Air from a server's fans has to pass a dead strip between two banks of cards. Design the piece that parts it equally inside a shroud. Sizes run from the board surface (z), the centre line (x) and the shroud's inlet edge (y).

1. It reaches from the board to the shroud's flat roof, whose underside is at z = 119.57 and which ends at y = 240.
2. It is bonded to the roof with tape 12 mm wide and 0.14 mm thick, and props the roof from y = 50 or nearer the inlet.
3. The strip is 120 mm wide. The air must leave parallel to the cards, which start at y = 255.
4. A lip hangs from the roof's far edge to z = 95, with its sides at x = ±56.97 and its rear face at y = 242. It locates this piece sideways, with 0.5 mm play each side.
5. Board parts 17 mm tall line the strip's edges from y = 215.
6. Air pushes rearward with up to 1 N, at 55 °C.
7. Insulating, UL 94 V-0. The maker die-cuts sheet and can't fold plastics cold. Yearly need: 5,000.

A folded V stands upright by itself, so thin film is enough to prop the roof. I use 0.43 mm V-0 polycarbonate, die-cut as one blank and folded hot on perforations.

Two 137 mm faces at 50 degrees included put the nose at y = 41 and spread to 116 mm, inside the strip. Straight tails then run to y = 245 and turn the air parallel. Their inner faces leave the 0.5 mm to the lip. Past a 36 mm foot, each tail steps up 20 mm over the board parts.

The top flanges are 15 mm wide, so the 12 mm tape lies wholly on them. They turn outward and part at the nose and knees without a mitre. In the flat they share one line, so one fold makes all four. Notches run 3 mm to each side of every corner and reach 0.7 mm below the flange folds, which keeps the folds from meeting. The tail flanges end at y = 240, flush with the roof, to set the piece lengthwise.

The model, in CadQuery:

```python
"""Divider."""

import cadquery as cq
from math import cos, isclose, radians, sin, tan

BAY_WIDTH = 437  # between the chassis sides
BAY_HEIGHT = 122  # from the board to the lid; the cards reach 115 in their slots
SIDE_GAP = 1  # at each fold of the roof
LID_GAP = 2  # all that the fans can lift the shroud
FILM = 0.43  # 17 mil gauge
FOLD_R = 0.5  # inside every fold, which is set hot on its perforation in place of a cold crease
OUTER_R = FOLD_R + FILM
CORNER_R = 1  # cut corners, so that the film doesn't tear
WIDTH = BAY_WIDTH - 2 * SIDE_GAP
HEIGHT = BAY_HEIGHT - LID_GAP
ROOF_DEPTH = 240
TAPE = 0.14
NOSE_Y = 40
WEDGE_ANGLE = 50
HALF_ANGLE = WEDGE_ANGLE / 2
WEDGE = 137
KNEE_X = WEDGE * sin(radians(HALF_ANGLE))
KNEE_Y = NOSE_Y + WEDGE * cos(radians(HALF_ANGLE))
TAIL_END = ROOF_DEPTH + 5  # the tails run on past the roof's lip
TAIL = TAIL_END - KNEE_Y
TAIL_FOOT = 36
STEP_HEIGHT = 20
FLANGE = 15  # turned outward under the roof, so that the flanges part at the nose
NOTCH = 3  # from the nose or a knee to a flange
RELIEF = 0.7  # the notches reach so far below the flanges' folds
RELIEF_R = 0.5
WEDGE_FLANGE = WEDGE - 2 * NOTCH
TAIL_FLANGE = ROOF_DEPTH - KNEE_Y - NOTCH  # ends flush with the roof, which sets the divider lengthwise
FLANGE_Z = HEIGHT - FILM - TAPE
PANEL_HEIGHT = FLANGE_Z - OUTER_R - RELIEF


def prow(inset):
    """The space within the divider's folded faces, each moved inward by the inset."""
    x = KNEE_X - inset
    knee_y = KNEE_Y + inset * tan(radians(HALF_ANGLE / 2))
    nose_y = NOSE_Y + inset / sin(radians(HALF_ANGLE))
    return (
        cq.Workplane("XY")
        .polyline([(-x, TAIL_END), (-x, knee_y), (0, nose_y), (x, knee_y), (x, TAIL_END)])
        .close()
        .extrude(PANEL_HEIGHT)
        .edges("|Z and (not >Y)")
        .fillet(OUTER_R - inset)
    )


def flange(length):
    # A top flange with its fold; the perforations, 6 mm knife cuts at 12 mm pitch along every fold, have no width and are left undrawn
    return (
        cq.Workplane("YZ", origin=(NOTCH, 0, 0))
        .moveTo(FILM, PANEL_HEIGHT)
        .lineTo(FILM, FLANGE_Z - OUTER_R)
        .tangentArcPoint((-OUTER_R, OUTER_R))
        .lineTo(-FLANGE, FLANGE_Z)
        .lineTo(-FLANGE, FLANGE_Z - FILM)
        .lineTo(-FOLD_R, FLANGE_Z - FILM)
        .tangentArcPoint((FOLD_R, -FOLD_R))
        .lineTo(0, PANEL_HEIGHT)
        .close()
        .extrude(length)
        .edges("|Z and <Y")
        .fillet(CORNER_R)
    )


def is_root(edge):
    """The edges through the film where a flange's ends rise from the panel."""
    center = edge.Center()
    return (
        isclose(edge.Length(), FILM, abs_tol=0.001)
        and isclose(center.z, PANEL_HEIGHT, abs_tol=0.001)
        and center.y < ROOF_DEPTH + FILM
    )


flanges = [
    flange(WEDGE_FLANGE).rotate((0, 0, 0), (0, 0, 1), 90 - HALF_ANGLE).translate((0, NOSE_Y, 0)),
    flange(TAIL_FLANGE).rotate((0, 0, 0), (0, 0, 1), 90).translate((KNEE_X, KNEE_Y, 0)),
]

# Tail, wedge face, nose, wedge face, tail
divider = prow(0).cut(prow(FILM))

# A step in the foot of each tail
step = (
    cq.Workplane("XY")
    .box(WIDTH, TAIL, STEP_HEIGHT, centered=(True, False, False))
    .translate((0, KNEE_Y + TAIL_FOOT, 0))
)
divider = divider.cut(step).edges("|X").fillet(CORNER_R)

# Flanges, rounded at their roots
for tab in flanges:
    divider = divider.union(tab).union(tab.mirror("YZ"))
divider = divider.edges().filter(is_root).fillet(RELIEF_R)

result = divider
```
